A clear wall beside a carton magazine gives way when somebody leans on its rear edge. Stiffen that edge from inside without hiding the stack.

Heights are square to the magazine's slope, with zero where the blanks stand. The wall is 8 mm thick and reaches past 400 mm. At its foot a steel tube, 60 mm high, runs away from the wall with its top at -40 mm. Its rear face is flat and free, square to the wall. The tube starts 8 mm from the wall's inner face, and a plug fills its first 12 mm.

Allow for a lean of 200 N, square to the wall, at 380 mm. Hands and sleeves pass here during loading. We need 60 a year.

The lean becomes a bending moment that the tube must take, so the rib is a bracket standing on the tube's rear face, edge-on to the wall. Polycarbonate keeps the view and doesn't shatter. A 12 mm sheet is thick enough to take M5 threads in its edge.

It is 100 mm wide at the tube and tapers to 25 mm at 400 mm, as the moment does. At the tube's top that is 200 x 420 = 84 N m on 100 x 12 mm, 4 MPa. Halfway up it is about 5 MPa, and some 7 beside the threaded hole there.

Four 5.5 mm holes, 58 x 20 mm apart, fix it to the tube. The nearest are 28 mm from the wall, clear of the plug. Three threads, 13 mm deep, at -20, 180 and 380 mm hold the wall. The outline is cut on the router, with 5 mm corners for passing sleeves. Left square, the long edges along both faces could cut a passing hand, so each face has a 1 mm chamfer all round.

The model, in CadQuery:

```python
"""Guard rib."""

import cadquery as cq

STUB_X = -476
MAG_H = 60
MAG_TOP = -40
MAG_MID = MAG_TOP - MAG_H / 2
GUSSET_OFF = 35
RIB_T, RIB_W, RIB_N, RIB_SCREW_N, RIB_BOLTS, RIB_BOLT_X = 12, (100, 25), (-92, 400), (-20, 180, 380), (58, 20), -454  # a clear rib stiffens the left wall's rear edge
PITCH = {3: 0.5, 4: 0.7, 5: 0.8, 6: 1, 8: 1.25, 10: 1.5, 20: 2.5}
CLEAR = {3: 3.4, 4: 4.5, 5: 5.5, 6: 6.6, 8: 9, 10: 11}

SIDE_GUARD_X = STUB_X - GUSSET_OFF


def thread_cutter(d, depth):
    """A tapped hole with its core and drill point, running from the origin along x."""
    core, floor = round(d - PITCH[d], 1), depth + 2.5 * PITCH[d]
    return (
        cq.Workplane("XY")
        .polyline([(0, 0), (0, d / 2), (depth, d / 2), (depth, core / 2), (floor, core / 2), (floor + 0.3 * core, 0)])
        .close()
        .revolve(360, (0, 0), (1, 0))
    )


def make_guard_rib():
    """Stands on the steel tube's rear face, square to the wall, and takes a person's lean to that tube."""
    rib = (
        cq.Workplane("XZ")
        .polyline([(0, RIB_N[0]), (RIB_W[0], RIB_N[0]), (RIB_W[0], MAG_TOP), (RIB_W[1], RIB_N[1]), (0, RIB_N[1])])
        .close()
        .extrude(-RIB_T)
        .edges("|Y")
        .fillet(5)
        .faces("<Y or >Y")
        .edges()
        .chamfer(1)  # hands pass these edges during loading
    )
    bolts = (
        cq.Workplane("XZ", origin=(RIB_BOLT_X - SIDE_GUARD_X, 0, MAG_MID))
        .rarray(*RIB_BOLTS, 2, 2)
        .circle(CLEAR[5] / 2)
        .extrude(-RIB_T)
    )
    rib = rib.cut(bolts)
    for n in RIB_SCREW_N:
        rib = rib.cut(thread_cutter(5, 13).translate((0, RIB_T / 2, n)))
    return rib


result = make_guard_rib()
```
